- Function: removable back of a burette's housing. Users take it off to change cells and to clean the pump.
- Datum: cylinder axis; heights from the housing's lower edge.
- Front shell: meets it 7 mm behind the axis above height 60, curving to 2 mm at the bottom. It has a 1 mm lip projecting 2 mm above height 132.75, and four side openings at heights 92 and 120. These are 6.6 high, from 2 to 5.5 mm ahead of the axis, in walls whose inside is at x ±31.
- Wheel shaft: 5 mm, on the seam at height 106.
- Handwheels: 50 mm, one on each end of the shaft, with their inner faces at x ±34.
- Top pad of the front shell: 44 × 32 mm oval, centred on the seam.
- Vent cap: 8 mm thread, 16 mm head, at height 11. It passes through into a block whose rear face is at 23 mm; the head seats at 26.
- Window: 28 × 37 mm, centre at height 65.5. A clip at its top and one at its bottom catch 22.5 mm back.
- Stowed tool: 2.6 mm plate with a 3.5 mm hole, at height 150, centred 20.6 mm back.
- Wiped with water or alcohol. 10,000 a year.

People open this shell themselves, so it needs no screwdriver. Four hooks reach forward into the front shell's openings. Their barbs are ramped on both sides, so a firm pull frees them. Each bends about 0.65 mm over 10 mm: 1.5 × 1.5 × 0.65/10² = 1.5 % strain, which ASA takes repeatedly.

The vent cap holds the bottom. It clamps a 2.85 mm floor in a round boss that stops 0.15 mm short of the block. Near the lower edge, two slits on each side free a tab, meant to give the fingers a hold at the seam. A plain tab would hardly give: it is 16.7 mm high, 8 mm long and 2.4 mm thick, so a 20 N push bends it only 20 × 8³/(3 × 2300 × 19.2) = 0.08 mm. So each tab has a ridge along its edge at the seam, 15 mm long and 1.5 mm proud, for the fingertips to pull on. The ridge's front face lies on the seam, where the mould parts, so it needs no slide.

The wall is 2.4 mm. Round the electronics its inner half is cut back to take the front shell's lip. The cut starts at height 132.6, which clears the lip's lower ends by 0.15 mm; if it started at 132.9, they would run into the wall by 0.15 mm. The seam runs through the wheel shaft, with half of a 6 mm hole in this shell, so the shaft stays in place when it comes off. A notch clears the top pad. The pad leans 7° forward, so its foot reaches 23.37 mm back, and a notch with 0.2 mm of clearance would reach only 23.2 mm. The notch therefore has 0.6 mm all round: it reaches 23.6 mm back and clears the foot by 0.23 mm.

Inside, a split, barbed peg holds the tool. The window sits in a 1.2 mm deep rebate.

It is injection moulded, drawn along the hooks, with slides for their barbs. The peg's 0.22 mm barb is formed in a sleeve that moves out with the shell; once the blade has left the slit, the peg's halves close and slip free.

CAD program (build123d, mm):

```python
"""Rear shell."""

from functools import cache
from math import cos, radians, sin, tan
from build123d import *

DRAFT = 0.7
SLOPE = tan(radians(DRAFT))
GRIP = 0.08
CUT = Mode.SUBTRACT
VENT_H = 11
BLOCK_BACK = 23
VENT_D = 8
VENT_SEAT = 26
SEAM = 7
AXLE_H = 106
SHAFT_D = 5
WHEEL_D = 50
WHEEL_X = 34
WALL, TOP = 2.4, 203
SHELL = [(-3, 26.3, -27.2, 26.8, 0.57), (21, 28.5, -30.5, 28.5, 0.57), (44, 30.3, -34, 29.5, 0.58), (67, 31.4, -37.3, 30.2, 0.58), (90, 32.1, -40.6, 30.5, 0.58),
         (113, 32.6, -42.6, 30.5, 0.62), (136, 33, -42.6, 30.4, 0.72), (158, 33.5, -42, 30, 0.82), (180, 33.9, -41, 29.4, 0.9), (TOP, 34, -40, 28.4, 0.92)]
ROOF = {-1: 7, 1: 2}  # fall of the top, to the front and to the back
FACE = Plane((0, -42, 102), (1, 0, 0), (0, -cos(radians(12)), sin(radians(12))))
CROWN_OVAL = (22, 16)
WINDOWS = {-1: (34, 37, 65.5, -27), 1: (28, 37, 65.5, 22.5)}  # width, height, middle, where the clips catch
HOOKS_H, HOOK_ROOT, HOOK_X = (AXLE_H - 14, AXLE_H + 14), 28, WHEEL_X - 0.5 - WALL
LAP, LAP_LOW = 2, 134  # the front shell's lip under the rear shell, round the electronics
TOOL_Y, TOOL_H, TOOL_T, TOOL_PEG = 20.6, 150, 2.6, 3.5


def outline(points, plane=Plane.XY):
    """A face through (u, v) points; a third number rounds that corner."""
    face = Face(Wire.make_polygon([p[:2] for p in points]))
    for u, v, r in (p for p in points if len(p) > 2):
        face = face.fillet_2d(r, [face.vertices().sort_by_distance((u, v))[0]])
    return plane * face


def turned(*points, on=Plane.XY):
    """The (radius, height) outline, revolved about the plane's normal."""
    return on * Solid.revolve(outline(points, Plane.XZ), 360, Axis.Z)


def post(d, start, end, on=Plane.XY, draft=0):
    """A round post along the plane's normal, d at its start and narrowing by its draft."""
    return turned((0, start), (d / 2, start), (d / 2 - abs(end - start) * tan(radians(draft)), end), (0, end), on=on)


def slab(x, y, z):
    """A box between three pairs of limits."""
    low, high = zip(*map(sorted, (x, y, z)))
    return Pos(low) * Solid.make_box(*(b - a for a, b in zip(low, high)))


def rib(x, z, root, tip):
    """A slab along y that tapers from its root to its tip."""
    ends = [(root, 0), (tip, abs(tip - root) * SLOPE)]
    (x0, x1), (z0, z1) = sorted(x), sorted(z)
    return Solid.make_loft([Wire.make_polygon([(x0 + e, y, z0 + e), (x1 - e, y, z0 + e), (x1 - e, y, z1 - e), (x0 + e, y, z1 - e)]) for y, e in ends], True)


def aft(x, z, y=0):
    """The plane whose normal runs toward the back through x, z."""
    return Plane((x, y, z), (1, 0, 0), (0, 1, 0))


def oval(size, start, end, on=Plane.XY, draft=0):
    """An elliptic post, with its half axes at its start."""
    ends = [Pos(0, 0, z) * Wire.make_ellipse(*(a - abs(z - start) * tan(radians(draft)) for a in size)) for z in (start, end)]
    return on * (Solid.make_loft(ends, True) if draft else Solid.extrude(Face(ends[0]), (0, 0, end - start)))


def seam_y(h):
    return SEAM - max(60 - h, 0) ** 2 / 720


def beyond_seam(side):
    """All that lies on that side of the seam between the shells."""
    low, knee, high = (seam_y(-60), -60), (SEAM, 60), (SEAM, 300)
    edges = [Edge.make_bezier(low, (SEAM, 0), knee), *Wire.make_polygon([knee, high, (side * 100, 300), (side * 100, -60), low], close=False).edges()]
    return Solid.extrude(Plane.YZ.offset(-100) * Face(Wire(edges)), (200, 0, 0))


@cache
def skin(side, wall):
    """The front (-1) or rear (1) half of the housing, wall inside its surface, running 1 past the seam."""
    wires = []
    for h, half, front, back, full in SHELL:
        y0, fall = seam_y(h) - side, tan(radians(ROOF[side])) * (max(h, 0) / TOP) ** 2
        w, d, k = half - wall, abs((back if side > 0 else front) - y0) - wall, full if side < 0 else 0.6
        spot = lambda u, v: (u, y0 + side * v, h - wall * (h == TOP) - fall * (v - 1))
        arcs = [Edge.make_bezier(spot(s * w, 0), spot(s * (w - 0.025 * k * d), k * d), spot(s * k * w, d), spot(0, d)) for s in (1, -1)]
        wires.append(Wire([*arcs, Edge.make_line(spot(-w, 0), spot(w, 0))]))
    body = Solid.make_loft(wires)
    return body.fillet(8 - wall, body.faces().sort_by(Axis.Z)[-1].edges().sort_by(SortBy.LENGTH, reverse=side < 0).filter_by(lambda e: abs(e.center().X) > 1))


@cache
def hull(side, wall):
    """The skin with the hubs under the wheels and, in front, the flat for the panel."""
    r = WHEEL_D / 2 - 0.3 - wall
    hub = [(r, -wall), (r + 0.6, -wall - 2), (r + 3.4, -wall - 7), (r + 3.4, -20)] if side < 0 else [(r, -wall), (r - 3.6, -28)]
    with BuildPart() as part:
        add(skin(side, wall))
        if side < 0:
            split(bisect_by=FACE.offset(-wall), keep=Keep.BOTTOM)
        for s in (-1, 1):
            add(turned((0, -wall), *hub, (0, hub[-1][1]), on=Plane((s * (WHEEL_X - 0.5), SEAM, AXLE_H), (0, 0, 1), (s, side * SLOPE, 0))))
    return part.part


def pane_outline(side, grow):
    """Cutter for a window, grown on all sides."""
    w, h, middle, _ = WINDOWS[side]
    corners = [(x * (w / 2 + grow), middle + z * (h / 2 + grow), 3 + grow) for x, z in ((-1, -1), (1, -1), (1, 1), (-1, 1))]
    return Solid.extrude(outline(corners, Plane.XZ.offset(-side * 15)), (0, side * 35, 0))


def axle_hole():
    return post(SHAFT_D + 1, -40, 40, Plane.YZ.shift_origin((0, SEAM, AXLE_H)))


def finger_ridges():
    """The ridges along the finger tabs' edges at the seam, 1.5 proud; they fade out toward the back."""
    profile = [(-1, -0.5), (1.5, -0.5), (1.4, 2), (-1, 5)]  # out from the wall's surface, back from the seam
    bars = [Solid.make_loft([Wire.make_polygon([(s * (half + u), seam_y(h) + v, h) for u, v in profile]) for h, half, *_ in SHELL[:2]], True) for s in (-1, 1)]
    return [bar & rib((-35, 35), (5.5, 20.5), 0, 15) for bar in bars]


def shell(side):
    """What both shells have: the wall, the window's rebate and the ribs that its clips catch behind. The rear one also gets its finger ridges, which the seam trims."""
    _, h, middle, catch = WINDOWS[side]
    with BuildPart() as part:
        add(hull(side, 0))
        add(hull(side, WALL), mode=CUT)
        for s in (-1, 1):
            edge = middle + s * (h / 2 - 1.2)
            add(rib((-5, 5), (edge, edge + s * 1.8), catch + side * (12 if side < 0 else 8), catch) & skin(side, WALL * 0.7))
        add(pane_outline(side, -1.2), mode=CUT)
        add(pane_outline(side, 0.1) - skin(side, WALL / 2), mode=CUT)
        if side > 0:
            add(finger_ridges())
        add(beyond_seam(-side), mode=CUT)
        add(axle_hole(), mode=CUT)
    return part.part


def underside(side):
    return Plane((0, seam_y(0), 0), (1, 0, 0), (0, -side * SLOPE, 1))


def lap(wall, start, end, play=0):
    """The housing's section at the top of the seam, wall inside its surface and play longer at its lower ends, drawn out from y = start to end."""
    low = LAP_LOW - wall - play
    section = skin(-1, wall) & outline([(-50, low), (50, low), (50, 250), (-50, 250)], Plane.XZ.offset(-SEAM))
    return Solid.extrude(Pos(0, start - SEAM) * section.faces()[0], (0, end - start, 0))


def rear_notches():
    """Cutters for the notch round the crown, with room for its lean, and for the slits of the finger tabs."""
    slits = [rib((s * 15, s * 35), (h - 0.65, h + 0.65), 0, seam_y(h) + 8) for s in (-1, 1) for h in (4, 22)]
    return [oval([a + 0.6 for a in CROWN_OVAL], TOP - 6, TOP + 6, Plane((0, SEAM, 0))), *slits]


with BuildPart() as part:
    add(shell(1))
    add(post(19.6, BLOCK_BACK + 0.15, 35, aft(0, VENT_H), -DRAFT) & skin(1, WALL * 0.2))
    add([post(16.6, VENT_SEAT, 35, aft(0, VENT_H)), post(VENT_D + 0.4, 20, 35, aft(0, VENT_H))], mode=CUT)
    split(bisect_by=underside(1), keep=Keep.TOP)
    add([*rear_notches(), lap(WALL / 2 - 0.1, SEAM - 1, SEAM + LAP + 0.2, 0.3)], mode=CUT)
    x = HOOK_X - 0.25  # snap hooks, ramped both ways
    hook = [(x - 1.3, -5.2), (x - 0.3, -5.2), (x + 0.8, -3.1), (x + 0.8, -2.75), (x, -1.95), (x + 0.1, SEAM), (x + 1, SEAM), (x + 0.6, HOOK_ROOT), (x - 1.7, HOOK_ROOT)]
    within = hull(1, WALL * 0.7) + slab((-35, 35), (-10, SEAM + 1), (0, TOP))
    for s in (-1, 1):
        blade = Solid.extrude(outline([(s * u, v) for u, v in hook]), (0, 0, TOP))
        add([blade & rib((-35, 35), (h - 3, h + 3), HOOK_ROOT, -6) & within for h in HOOKS_H])
    r, front, back = (TOOL_PEG + GRIP) / 2, TOOL_Y - TOOL_T / 2, TOOL_Y + TOOL_T / 2  # split, barbed peg of the service tool
    add(turned((0, front - 1.6), (r - 0.3, front - 1.6), (r + 0.22, front - 0.4), (r, front - 0.05), (r, back), (r + 0.4, back), (r + 0.5, 29), (0, 29), on=aft(0, TOOL_H)))
    add(rib((-0.6, 0.6), (TOOL_H - 4, TOOL_H + 4), front - 2, back + 4), mode=CUT)

result = part.part
```
